The sides of a laboratory unit's sheet cover must show no screws, yet the cover is held down to the floor of the case. A small hidden part at each of four places makes that link.

1. Datum: the corner where the inner face of the cover's side meets the upper face of the floor, at 90 degrees.
2. An M4 x 6 screw comes up through the 0.8 mm floor, 10 mm from the side.
3. Its thread is a bought DIN 929 M4 weld nut, 9 mm across flats, whose pilot needs a 6 mm hole.
4. The cover's side is 0.8 mm steel and is the only other thing to hold on to.
5. Lifting the unit by its cover can put its whole 20 N on one of the four.
6. A circuit board 12 mm above the floor comes within 22 mm of the side.
7. 16,000 are needed a year.

An angle does this: one leg lies on the floor and carries the nut, the other stands against the cover's side and is spot welded there, so nothing shows outside. At 16,000 a year a progressive die pays, and DC01 bends and welds well.

Both legs are 16 mm long and the strip is 16 mm wide. Beyond the bend the upright leg keeps a flat of 13.6 x 16 mm for the welds. The nut's 6 mm hole is 10 mm from the side, which leaves the nut clear of the bend.

The sheet is 1.2 mm thick. With 20 N at the screw the upright leg bends with 20 x 10 = 200 N mm; its section is 16 x 1.2² / 6 = 3.84 mm³, so the stress is 52 MPa, which mild steel bears easily. The screw passes 0.8 + 1.2 mm of sheet and has 4 mm left, enough to fill the 3.5 mm nut. The inside bend radius equals the thickness.

The part in CadQuery (millimetres):

```python
"""Lug."""

import cadquery as cq

LUG_T = 1.2
LUG_R = 1.2
LUG_W = 16
LUG_LEG = 16
LUG_HOLE = 10
WELD_NUT_HOLE = 6  # takes the pilot of a DIN 929 M4 weld nut

result = (
    cq.Workplane("XZ")
    .polyline([
        (0, 0),
        (LUG_LEG, 0),
        (LUG_LEG, LUG_T),
        (LUG_T, LUG_T),
        (LUG_T, LUG_LEG),
        (0, LUG_LEG),
    ])
    .close()
    .extrude(LUG_W / 2, both=True)
    .edges(cq.selectors.NearestToPointSelector((0, 0, 0)))
    .fillet(LUG_R + LUG_T)
    .edges(cq.selectors.NearestToPointSelector((LUG_T, 0, LUG_T)))
    .fillet(LUG_R)
    .faces("<Z")
    .workplane(origin=(LUG_HOLE, 0, 0))
    .hole(WELD_NUT_HOLE)
)
```
